Hand tweezers lift a 100 mm silicon wafer by its rim. This sprung leg carries the wafer from below, while feet on the opposite leg press from above. Datum: x from the heel's end; z from the plane where the legs meet, positive towards this leg.

- Lies flat on the opposite leg at z = 0 for x = 0 to 18, and is joined there.
- Opposite grip: leans away at 2.9° from x = 18 to 96; its rear end is at x = 39.5, z = −0.84.
- Opposite feet: x = 123.1 to 127, 12 mm wide, z = −0.35, leaning 0.7° open towards the tip.
- Wafer: 0.525 mm thick, often flat on a bench. Seat it at z = 6.75 (x = 125), stop its rim, reach 7 mm in at most.
- Tip swings 3.3 mm for 4 N or less at x = 60.
- Wet gloves pinch x = 40 to 80, up to 70 N; no set.
- Meets water, isopropanol, acetone; must conduct.
- 8,000 a year.

The leg has to flex easily near the heel, stay stiff at the grip and end thin enough to slip under a wafer. I stamp it from quarter-hard 316L strip, which conducts and resists the liquids, and grind the thicknesses while it is flat.

The spring is 0.7 mm thick. At 0.8 mm it would be half as stiff again and leave less of the pinch for the wafer. From x = 33 to 39.5 it thickens into a grip of about 1.5 mm, with 39 coined grooves for wet gloves. Leaning out at 2.9° like its mate, it meets the other grip under a hard pinch, which spares the spring.

The head steps outward 2.6 mm. The riser's foot is at x = 121.3, so the rim stops 5.7 mm from the tip and the opposite feet pass about 1.8 mm ahead of the riser. The seat leans 0.7° to match the feet. A wedge ground under the last 3 mm leaves a 0.1 mm edge and keeps the seat flat.

The part in CadQuery (millimetres):

```python
"""Paddle leg."""

from math import copysign, radians, tan
import cadquery as cq

LENGTH = 127
HEAD_W = 11.98
HEAD_X = 117.5
CORNERS = [(0, 5.5, 5), (32, 4.3, 250), (65, 4.7, 200), (92, 2.45, 150),
           (113.2, 3.05, 14), (HEAD_X, HEAD_W / 2, 1)]
GRIP_T = 1.5
SPRING_T = 0.7
HEAD_T = 0.5
RELIEF = 0.3  # off the inner face of heel and spring
HEEL_X = 18  # the legs part here
RAMP_X = (33, 39.5)  # from spring to grip; only a hard pinch makes the grips meet, which spares the springs
SHOULDER_X, SHOULDER_H = 52, 0.05  # the ground inner face ends here
TAPER_X = 96  # the neck thins from here to the head, equally on both faces
LEAN, LEAN_R = 2.9, 40  # a leg is bent outward at the heel, and back by as much at the taper
GRIP_Z = GRIP_T - RELIEF
TAPER = (GRIP_T - HEAD_T) / 2
INNER = [(0, 0), (RAMP_X[0], 0), (RAMP_X[1], SHOULDER_H - RELIEF), (SHOULDER_X, SHOULDER_H - RELIEF),
         (SHOULDER_X, -RELIEF), (TAPER_X, -RELIEF), (HEAD_X, TAPER - RELIEF)]
OUTER = [(0, SPRING_T), (RAMP_X[0], SPRING_T), (RAMP_X[1], GRIP_Z), (TAPER_X, GRIP_Z), (HEAD_X, GRIP_Z - TAPER)]
GROOVES, GROOVE_X, GROOVE_PITCH = 39, 40.3, 1.05
GROOVE_R, GROOVE_DEPTH = 0.35, 0.2
BEVEL = [(32, 0.7), (44, 0.7), (54, 0.75), (65, 0.7), (76, 0.7), (86, 0.65), (95, 0.8),
         (103, 1.05), (108, 0.95), (111, 0.75), (114, 0.4), (116.5, -0.1)]
BEVEL_ANGLE = 28
STEP_ANGLE = 80
BEND_R = HEAD_T
JAW_LEAN = 0.7  # the toes touch first, and the soles come flat under a carrying grip
PADDLE_BEND_X, PADDLE_STEP, PADDLE_R = 120.8, 2.6, 1.2
SEAT_X = LENGTH - 2  # where the feet bear on the wafer
WEDGE_L, EDGE_T = 3, 0.1  # wedge under the paddle


def slope(angle):
    return tan(radians(angle))


def rise(x):
    """How far the two bends carry the leg outward."""
    return (min(max(x, HEEL_X), TAPER_X) - HEEL_X) * slope(LEAN)


def outer_z(x):
    """Height of the outer face of grip and neck."""
    return rise(x) + GRIP_Z - TAPER * max(0, x - TAPER_X) / (HEAD_X - TAPER_X)


HEAD_Z = rise(HEAD_X) + TAPER - RELIEF  # the head's inner face


def jaw_z(x, step):
    """Height of a jaw's gripping face."""
    return HEAD_Z + step + (x - SEAT_X) * slope(JAW_LEAN)


WEDGE = [(x, jaw_z(x, PADDLE_STEP) + t) for x, t in [(LENGTH - WEDGE_L, HEAD_T), (LENGTH, EDGE_T)]]


def outline(length, tip_r):
    """Corners all round a leg, as (x, y, radius)."""
    half = [*CORNERS, (length, HEAD_W / 2, tip_r)]
    return [(x, -y, r) for x, y, r in half] + half[::-1]


def rounded(corners):
    """A polygon with its own radius at each corner."""
    points = [(x, y) for x, y, _ in corners]
    shape = cq.Sketch().polygon([*points, points[0]])
    for x, y, r in corners:
        if r:
            shape = shape.reset().vertices(cq.selectors.NearestToPointSelector((x, y, 0))).fillet(r)
    return shape.reset()


def bent(face):
    """Corners of a leg's face after its two bends, as (x, z, radius)."""
    heel, *rest = face
    return [(x, z + rise(x), LEAN_R if x in (HEEL_X, TAPER_X) else 0) for x, z in (heel, (HEEL_X, heel[1]), *rest)]


def section(bend_x, step, end=LENGTH):
    """A leg from the side. Its jaw steps outward at bend_x, or inward if step is negative."""
    foot_x = bend_x + abs(step) / slope(STEP_ANGLE)
    shift = copysign(HEAD_T * slope(STEP_ANGLE / 2), step)
    r1, r2 = (BEND_R + HEAD_T, BEND_R) if step > 0 else (BEND_R, BEND_R + HEAD_T)
    inner = [*bent(INNER), (bend_x, HEAD_Z, r1),
             (foot_x, jaw_z(foot_x, step), r2), (end, jaw_z(end, step), 0)]
    outer = [*bent(OUTER), (bend_x - shift, HEAD_Z + HEAD_T, r2),
             (foot_x - shift, jaw_z(foot_x - shift, step) + HEAD_T, r1),
             (end, jaw_z(end, step) + HEAD_T, 0)]
    return rounded(inner + outer[::-1])


def grooves():
    """The ribs that coin the grip."""
    places = [GROOVE_X + i * GROOVE_PITCH for i in range(GROOVES)]
    return (
        cq.Workplane("XZ", origin=(0, HEAD_W / 2, 0))
        .pushPoints([(x, outer_z(x) + GROOVE_R - GROOVE_DEPTH) for x in places])
        .circle(GROOVE_R)
        .extrude(HEAD_W)
    )


def bevels():
    """The two wedges that ease the outer edges."""
    plate = cq.Workplane("XY").placeSketch(rounded(outline(LENGTH, 0))).extrude(1).val()
    fall = slope(BEVEL_ANGLE)
    sections = []
    for x, width in BEVEL:
        across = cq.Edge.makeLine(cq.Vector(x, 0, 0.5), cq.Vector(x, HEAD_W, 0.5)).intersect(plate)
        edge_y = max(vertex.Center().y for vertex in across.Vertices())
        z = outer_z(x) - width * fall
        corners = [(0.2, -0.2 * fall), (0.2, 2 * fall), (-2, 2 * fall)]
        sections.append(cq.Wire.makePolygon([cq.Vector(x, edge_y + dy, z + dz) for dy, dz in corners], close=True))
    return cq.Workplane(obj=cq.Solid.makeLoft(sections)).mirror("XZ", union=True)


def leg(bend_x, step, tip_r):
    """Heel, spring, grooved grip, bevelled neck and stepped jaw."""
    side = cq.Workplane("XZ", origin=(0, HEAD_W, 0)).placeSketch(section(bend_x, step)).extrude(2 * HEAD_W)
    plan = (
        cq.Workplane("XY", origin=(0, 0, -HEAD_W))
        .placeSketch(rounded(outline(LENGTH, tip_r)))
        .extrude(2 * HEAD_W)
    )
    return side.intersect(plan).cut(bevels()).cut(grooves())


body = leg(PADDLE_BEND_X, PADDLE_STEP, PADDLE_R)
wedge = (
    cq.Workplane("XZ", origin=(0, HEAD_W, 0))
    .polyline([*WEDGE, (LENGTH, jaw_z(LENGTH, PADDLE_STEP) + GRIP_T)])
    .close()
    .extrude(2 * HEAD_W)
)

result = body.cut(wedge)
```
